Last gear and output shaft of a micro servo, in one. Heights are from the body's seam.

- Driven by a 7-tooth pinion: module 0.4, 25°, shift 0.15, tip radius 1.86, 6.0 mm away, Z 2.35 to 7.2. Ratio 23:7.
- Fits over a 1.4 mm steel sensor shaft, tip at Z 8.6, with a flat from Z 6.1 that leaves 1.1 mm and faces the pinion at mid-travel. The shaft must turn with it without play, and takes any push from above.
- Nothing below Z 2.7.
- Ball bearing 5 × 8 × 2 mm from Z 7.95, inner ring 5.9 mm outside; it must stay on the part.
- The housing has a 5.5 mm shaft hole and a gear room of 5.2 mm radius, up to Z 8.8. Two stop shoulders, above Z 7.35 and outside radius 4.0, end 70° either side of the line to the pinion. Travel to them is ±95°.
- Horns: 21-tooth spline, 4.8 mm, from Z 11.6, with a 2 mm self-tapping screw.

Torque is 0.245 N m, and 0.31 N m in a jam. We need 100,000 a year.

At 4.6 mm pitch radius, 0.245 N m puts 53 N on a tooth. I use PA6-GF30 and a 4.4 mm face, nearly the full length of the pinion.

Travel of ±95° never brings the far side of the wheel to the pinion. The stop nub, 30° wide, stands there and fills the tooth spaces. It rises to Z 8.55 outside the bearing and meets the shoulders. The gate lies opposite, so the weld line closes under the nub, where no tooth works. The gate's dimple is 0.8 mm wide and 3.5 mm from the axis, which leaves 0.19 mm to the tooth space beside it and 0.2 mm to the groove. One 1.0 mm wide, at 3.6 mm, would break 0.01 mm into the root of that tooth space.

The socket bottoms on the shaft's tip, so a push goes into the steel. It is round at the bottom, where it guides the gear. Two small ribs at the flat take up the play. Six crush ribs on the 4.96 mm journal hold the bearing without a tight moulding tolerance.

A groove 2.6 mm deep under the wheel thins the thick hub. The horn screw gets a 1.6 mm hole, 4.8 mm deep, which leaves 1.3 mm of solid plastic above the socket.

The part in CadQuery (millimetres):

```python
"""Output gear. Built at its height in the case."""

import math
import cadquery as cq

EDGE_BREAK = 0.1
CENTRES = 6.0
EDGE_R = 0.3
LEAD_IN = 0.3
DECK_TOP = -2.1
THRUST_BOSS = (1.1, 0.2)  # radius and height of the boss under the first gear
STAGE_4 = (0.4, (7, 0.15, 1.86), (23, -0.15, 4.87))
PRESSURE_ANGLE = 25
BACKLASH = 0.04  # taken off the wheels
ROOT_CLEARANCE = 0.05
END_PLAY = 0.15  # of each stack of gears and of the output
FACE_GAP = 0.35  # between overlapping wheels: the end play, the tilt of both on their bores, and 0.05 to spare
BORE_CHAMFER = 0.15
GATE_DIMPLE = (0.8, 0.2)  # only the depth, 0.2, is used here; the radius is in OUTPUT_GATE
GEAR_1_FACE = 0.7
GEAR_2_FACE = 1.05
GEAR_3_FACE = 1.8
OUTPUT_FACE = 4.4
GEAR_1_H = DECK_TOP + THRUST_BOSS[1]
GEAR_2_H = GEAR_1_H + GEAR_1_FACE + FACE_GAP
GEAR_3_H = GEAR_2_H + GEAR_2_FACE + FACE_GAP
OUTPUT_H = GEAR_3_H + GEAR_3_FACE + FACE_GAP
TIP_ROOM = 0.3  # over the step of the potentiometer's shaft
SEAT_PLAY = 0.02  # a side
CRUSH = 0.05
RIB_R = 0.2
RIBS = 6
NUB_ARC = 30
NUB_R = 5.08
NUB_ROOT_R = 3.1
NUB_TOP = 8.55
SHAFT_D = 5.0
COLLAR_TOP = 11.6
SPLINE_D = 4.8  # 21-tooth micro servo spline
SPLINE_ROOT_D = 4.3
SPLINE_TEETH = 21
SPLINE_TOP = 14.7
SPLINE_CHAMFER = 0.4
HORN_HOLE_D = 1.6  # pilot for the 2 mm horn screw
HORN_HOLE_DEPTH = 4.8
CORING = (1.9, 2.9, 2.6)  # inner radius, outer radius and depth of the groove under the wheel
OUTPUT_GATE = (3.5, 0.4)  # place and radius of the gate's dimple, between groove and tooth root, across from the nub so that the melt closes there
BEARING_D = 8.0
BEARING_W = 2.0
BEARING_INNER_D = 5.9
BEARING_H = 7.95
POT_SHAFT_D = 1.4  # hardened; as the output's lower bearing it takes 515 MPa of bending at the rated load
POT_SHAFT_FLAT = 1.1  # thickness left at the flat
POT_SHAFT_TOP = 8.6
POT_FLAT_L = 2.5


def polar(radius, degrees):
    return radius * math.cos(math.radians(degrees)), radius * math.sin(math.radians(degrees))


def level(height):
    return cq.Workplane("XY", origin=(0, 0, height))


def toothed(height, module, gear, root, backlash, first_tooth):
    """Involute spur gear outline with full round roots, one tooth centred at the angle first_tooth."""
    teeth, shift, tip = gear
    alpha = math.radians(PRESSURE_ANGLE)
    base = module * teeth / 2 * math.cos(alpha)
    foot = max(base, root + 0.4 * module)
    thickness = module * (math.pi / 2 + 2 * shift * math.tan(alpha)) - backlash

    def half_angle(radius):
        roll = math.acos(min(base / radius, 1))
        return math.degrees(thickness / (module * teeth) + math.tan(alpha) - alpha - math.tan(roll) + roll)

    radii = [foot + (tip - foot) * k / 4 for k in range(5)]
    pitch = 360 / teeth
    outline = level(height).moveTo(*polar(foot, first_tooth - half_angle(foot)))
    for k in range(teeth):
        middle = first_tooth + k * pitch
        rising = [polar(r, middle - half_angle(r)) for r in radii]
        falling = [polar(r, middle + half_angle(r)) for r in reversed(radii)]
        outline = (
            outline.spline(rising[1:], includeCurrent=True)
            .threePointArc(polar(tip, middle), falling[0])
            .spline(falling[1:], includeCurrent=True)
            .threePointArc(polar(root, middle + pitch / 2), polar(foot, middle + pitch - half_angle(foot)))
        )
    return outline.close()


def wheel_outline(height, stage, toward, centres=CENTRES):
    """The wheel of a stage, a gap facing its pinion."""
    module, (_, _, pinion_tip), wheel = stage
    return toothed(height, module, wheel, centres - pinion_tip - ROOT_CLEARANCE, BACKLASH, toward + 180 / wheel[0])


def sector(height, inner, outer, middle, arc):
    """Part of a ring."""
    start, end = middle - arc / 2, middle + arc / 2
    return (
        level(height)
        .moveTo(*polar(inner, start))
        .lineTo(*polar(outer, start))
        .threePointArc(polar(outer, middle), polar(outer, end))
        .lineTo(*polar(inner, end))
        .threePointArc(polar(inner, middle), polar(inner, start))
        .close()
    )


def shaft_flat_outline(height, play=0):
    """Section of the potentiometer's shaft at its flat."""
    radius = POT_SHAFT_D / 2 + play
    flat = POT_SHAFT_FLAT - POT_SHAFT_D / 2 + play
    half = math.sqrt(radius**2 - flat**2)
    return level(height).moveTo(flat, half).threePointArc((-radius, 0), (flat, -half)).close()


wheel_top = OUTPUT_H + OUTPUT_FACE
groove_inner, groove_outer, groove_depth = CORING
gate_x, gate_r = OUTPUT_GATE

# Wheel with the stop nub, which rises beside the bearing, and the shoulder for the inner ring
gear = (
    wheel_outline(OUTPUT_H, STAGE_4, 0)
    .extrude(OUTPUT_FACE)
    .union(sector(OUTPUT_H, NUB_ROOT_R, NUB_R, 180, NUB_ARC).extrude(NUB_TOP - OUTPUT_H))
    .cut(level(BEARING_H - END_PLAY).circle(BEARING_D / 2 + EDGE_BREAK).extrude(BEARING_W))
    .union(level(wheel_top).circle(BEARING_INNER_D / 2 - 0.05).extrude(BEARING_H - wheel_top))
)

# Journal with crush ribs for the bearing, and the spline
journal = level(BEARING_H).circle(SHAFT_D / 2 - SEAT_PLAY).extrude(COLLAR_TOP - BEARING_H)
ribs = (
    level(BEARING_H)
    .polarArray(SHAFT_D / 2 + CRUSH - RIB_R, 180 / RIBS, 360, RIBS)
    .circle(RIB_R)
    .extrude(BEARING_W - 2 * LEAD_IN)
)
gear = gear.union(journal).union(ribs).faces(">Z").edges().chamfer(CRUSH)
pitch = 360 / SPLINE_TEETH
flanks = ((SPLINE_ROOT_D, -0.42), (SPLINE_D, -0.1), (SPLINE_D, 0.1), (SPLINE_ROOT_D, 0.42))
spline = (
    level(COLLAR_TOP)
    .polyline([polar(d / 2, (k + share) * pitch) for k in range(SPLINE_TEETH) for d, share in flanks])
    .close()
    .extrude(SPLINE_TOP - COLLAR_TOP)
)
spline_chamfer = (
    cq.Workplane("XZ")
    .moveTo(SPLINE_D / 2 - SPLINE_CHAMFER, SPLINE_TOP)
    .line(1, -1)
    .line(0, 1)
    .close()
    .revolve(360, (0, 0, 0), (0, 1, 0))
)
gear = (
    gear.union(spline)
    .cut(spline_chamfer)
    .cut(level(SPLINE_TOP).circle(HORN_HOLE_D / 2).extrude(-HORN_HOLE_DEPTH))
)

# Socket for the potentiometer: round where it carries the gear, then a flat whose two ribs take up the play.
# It bottoms on the shaft's tip, which sets the end play of the gear below on the same shaft and takes a push on the spline
round_socket = (
    level(OUTPUT_H)
    .circle(POT_SHAFT_D / 2 + SEAT_PLAY)
    .extrude(POT_SHAFT_TOP - POT_FLAT_L + TIP_ROOM - OUTPUT_H)
)
rib_x = POT_SHAFT_FLAT - POT_SHAFT_D / 2 - CRUSH + RIB_R
flat_ribs = (
    level(OUTPUT_H)
    .pushPoints([(rib_x, -1.5 * RIB_R), (rib_x, 1.5 * RIB_R)])
    .circle(RIB_R)
    .extrude(POT_SHAFT_TOP - OUTPUT_H)
)
flat_socket = shaft_flat_outline(OUTPUT_H, SEAT_PLAY).extrude(POT_SHAFT_TOP - OUTPUT_H).cut(flat_ribs)
gear = (
    gear.cut(round_socket)
    .cut(flat_socket)
    .faces("<Z")
    .edges(cq.selectors.BoxSelector((-1, -1, OUTPUT_H - 0.1), (1, 1, OUTPUT_H + 0.1)))
    .chamfer(BORE_CHAMFER)
)

# The coring round the hub, and the gate's dimple
draft = groove_depth * math.tan(math.radians(2))
groove = (
    cq.Workplane("XZ")
    .polyline([
        (groove_inner, OUTPUT_H),
        (groove_outer, OUTPUT_H),
        (groove_outer - draft, OUTPUT_H + groove_depth),
        (groove_inner + draft, OUTPUT_H + groove_depth),
    ])
    .close()
    .revolve(360, (0, 0, 0), (0, 1, 0))
    .faces(">Z")
    .edges()
    .fillet(EDGE_R)
)
gear = gear.cut(groove).cut(level(OUTPUT_H).center(gate_x, 0).circle(gate_r).extrude(GATE_DIMPLE[1]))

result = gear
```
